A spray head must stand 36 mm ahead of a valve body, and water must reach it through the piece that joins them.

Requirements:
- Body end: M14 × 1 socket, tapped 18 mm and drilled 20 mm deep, with a flat face round it. A 4.5 mm water hole opens in its floor, 2 mm off the socket's axis.
- Head end: M14 × 1 socket, tapped 10.5 mm and drilled 13 mm deep, in an 18 mm end face. Side windows occupy its deepest 3 mm and must stay open.
- Both faces seat squarely, 36 mm apart.
- Water at up to 8.6 bar and 82 °C, 6.2 l/min.
- In plain sight over a wet sink.
- 20,000 a year.

Pressure on the 14 mm thread pulls with 154 mm² × 0.86 MPa = 132 N, so stiffness and sound threads matter more than strength. I turn the neck from C360 brass bar and chrome it.

A 16 mm outside diameter leaves a 1 mm shoulder outside each M14 thread, and the shoulders set the 36 mm spacing. The 9 mm bore takes in the whole offset water hole and keeps the speed near 1.6 m/s.

The threaded ends are 16.5 and 9 mm long. The short one stops 1 mm before the windows begin. Parallel threads leak on their own, so both are screwed in with anaerobic pipe sealant, which also locks them. A 2 mm relief, 12.6 mm across, behind each thread lets the shoulder seat. It is also the weakest section: 1.8 mm of wall, at about 2 MPa from the pressure load.

CAD program (FreeCAD, mm):

```python
"""Neck."""

import FreeCAD as App
import Part
from FreeCAD import Vector

NECK_THREAD = (14, 1, 13)  # M14 x 1
NECK_D, NECK_L = 16, 36
NECK_BORE, NECK_IN_BODY, NECK_IN_CUP, RELIEF_W = 9, 16.5, 9, 2
NECK_GROOVE = (12.6, NECK_L / 2, NECK_L / 2 + RELIEF_W)


def tip_of(d, z, chamfer):
    """Two corners (diameter, z): the chamfer on an end that looks to +z."""
    return [(d - 2 * chamfer, z), (d, z - chamfer)]


def neck_end(length):
    """Corners (diameter, z) of a threaded end, from its tip to the shoulder."""
    root, z0, z1 = NECK_GROOVE
    return [
        (NECK_BORE, NECK_L / 2 + length),
        *tip_of(NECK_THREAD[0], NECK_L / 2 + length, 0.7),
        (NECK_THREAD[0], z1),
        (root, z1),
        (root, z0),
        (NECK_D, z0),
    ]


body_end = neck_end(NECK_IN_BODY)
cup_end = [(d, -z) for d, z in reversed(neck_end(NECK_IN_CUP))]

points = [Vector(d / 2, 0, z) for d, z in body_end + cup_end]
profile = Part.Face(Part.makePolygon(points + points[:1]))
result = profile.revolve(Vector(0, 0, 0), Vector(0, 0, 1), 360)
Part.show(result)
```
